Design the bracket that holds a rocking wheel suspension's pivot on a robot's chassis. Two go into each robot, 100 a year.

Datum: the pivot's axis, which is level and 31 mm above the seat.
- Pivot: a shoulder screw, 16 mm in diameter and 100 mm long under its head.
- Between the supports turns a hanger, 66 mm wide over its bush flanges. It is 40 mm long, reaches 19 mm below the axis and rocks by 2.8 degrees either way.
- Seat: four M8 screws come up from below, up to 15 mm proud, 42 mm either side of the middle along the pivot and 15 mm either side across it. Two 5 mm dowels stand 42 mm either side of the middle, up to 12 mm proud. Their distance may be slightly off.
- The rocking arm's underside is 48 mm above the axis.
- Load: 2.0 kN, pulling away from the seat, and 0.6 kN sideways, along the pivot. The sideways load comes from the wheel's contact with the floor, 96 mm below the axis and 140 mm behind it.

The pull is upward, so the load should run straight from pivot to screws. I make a clevis whose two cheeks stand directly over the M8 threads; the 10 mm base between them only ties them together.

It is milled from 50 mm square 6061 bar, 100 mm long to suit the screw's shoulder. The 16 mm bore is reamed through before the slot is cut, so both cheeks stay in line. The slot is 66.4 mm wide, which gives the hanger 0.4 mm of end play and leaves cheeks of 16.8 mm. Each carries 1.0 kN of the pull. The sideways load, 0.6 kN at 96 mm, adds a moment of 58 Nm; over the 83 mm between the cheeks' middles that puts another 0.7 kN on one of them, 1.7 kN in all. The same load, 140 mm behind the axis, also twists the bracket about the vertical with 84 Nm, which puts 1.0 kN on each cheek, level and across the pivot. Together the 1.7 kN and 1.0 kN come to 1.97 kN, a bearing pressure of 7.3 MPa, which is still little for 6061.

At full tilt the hanger's corner comes down to 20 mm below the axis; the base begins at 21 mm. In the sole, one dowel enters a round hole and the other a slot along the pivot, 13 mm deep, which accepts an error in their distance. The part is anodised.

The model, in FreeCAD:

```python
"""Foot. A clevis, reamed through both cheeks at once. The origin is on the pivot's axis, midway between the cheeks; z runs along the axis, y up."""

import FreeCAD as App
import Part
from FreeCAD import Vector

BASE_Z = 50
STEEL = 3
FLOOR_Z = BASE_Z + STEEL
PAD_T = 8
SHIM_T = 2
DOWEL_L = 20
DOWEL_SEAT = PAD_T + SHIM_T
FRAME_DOWEL_DEPTH = DOWEL_L - DOWEL_SEAT + SHIM_T + 1  # 12 mm of dowel at most, and 1 mm of room
DOWEL_SLOT = (6, 5.04)  # one dowel enters a reamed hole, the other a slot that points at it
PIVOT_Z = 96
PIVOT_D = 16
HANGER = (40, 67, 60)
PIVOT_FLANGE = (28, 3)
FOOT, FOOT_BASE, FOOT_SCREWS, M8_DEPTH = (50, 50, 100), 10, (42, 15), 17
FOOT_GAP = HANGER[2] + 2 * PIVOT_FLANGE[1] + 0.4
FOOT_PAD = (154, 120, 10)
FOOT_Z = FLOOR_Z + FOOT_PAD[2] + SHIM_T
Y = Vector(0, 1, 0)
Z = Vector(0, 0, 1)
PITCH = {3: 0.5, 4: 0.7, 5: 0.8, 6: 1, 8: 1.25}


def four(x, y):
    return [(x, y), (-x, y), (-x, -y), (x, -y)]


def block(x0, x1, y0, y1, z0, z1):
    return Part.makeBox(x1 - x0, y1 - y0, z1 - z0, Vector(x0, y0, z0))


def bore(d, y, depth, at):
    """Cylinders up from the face at y; each point is (z, x)."""
    return [Part.makeCylinder(d / 2, depth, Vector(px, y, pz), Y) for pz, px in at]


def tapped(d, y, depth, at):
    """Blind thread from the face at y, with three pitches of core hole under it."""
    return bore(d, y, depth, at) + bore(d - PITCH[d], y, depth + 3 * PITCH[d], at)


def reamed(y, depth, at):
    """Blind hole for a 5 mm dowel, with 1 mm of core hole under it."""
    return bore(5, y, depth, at) + bore(4.8, y, depth + 1, at)


def slot(w, h, y, z, depth):
    """A slot along z, up from the face at y."""
    r, a = h / 2, (w - h) / 2
    p1, p2 = Vector(r, y, z - a), Vector(r, y, z + a)
    p3, p4 = Vector(-r, y, z + a), Vector(-r, y, z - a)
    edges = [
        Part.LineSegment(p1, p2).toShape(),
        Part.Arc(p2, Vector(0, y, z + w / 2), p3).toShape(),
        Part.LineSegment(p3, p4).toShape(),
        Part.Arc(p4, Vector(0, y, z - w / 2), p1).toShape(),
    ]
    return Part.Face(Part.Wire(edges)).extrude(Y * depth)


def hole_and_slot(pins, y, depth):
    """Takes two dowels that stand on the face at y: the first locates, the second only clocks."""
    return reamed(y, depth, pins) + [slot(*DOWEL_SLOT, y, pins[1][0], depth)]


def seat(d, z, depth):
    """A fitting bore from the face at z, with a lead-in of 0.5."""
    return [
        Part.makeCylinder(d / 2, depth, Vector(0, 0, z - depth), Z),
        Part.makeCone(d / 2, d / 2 + 0.5, 0.5, Vector(0, 0, z - 0.5), Z),
    ]


FOOT_DOWELS = [(s * FOOT_SCREWS[0], 0) for s in (1, -1)]

(w, h, l), sole = FOOT, FOOT_Z - PIVOT_Z
p = block(-w / 2, w / 2, sole, sole + h, -l / 2, l / 2)
tools = seat(PIVOT_D, l / 2, l)
tools.append(block(-w, w, sole + FOOT_BASE, sole + h, -FOOT_GAP / 2, FOOT_GAP / 2))
tools += tapped(8, sole, M8_DEPTH, four(*FOOT_SCREWS))
tools += hole_and_slot(FOOT_DOWELS, sole, FRAME_DOWEL_DEPTH)
for tool in tools:
    p = p.cut(tool)

result = p.removeSplitter()
Part.show(result)
```
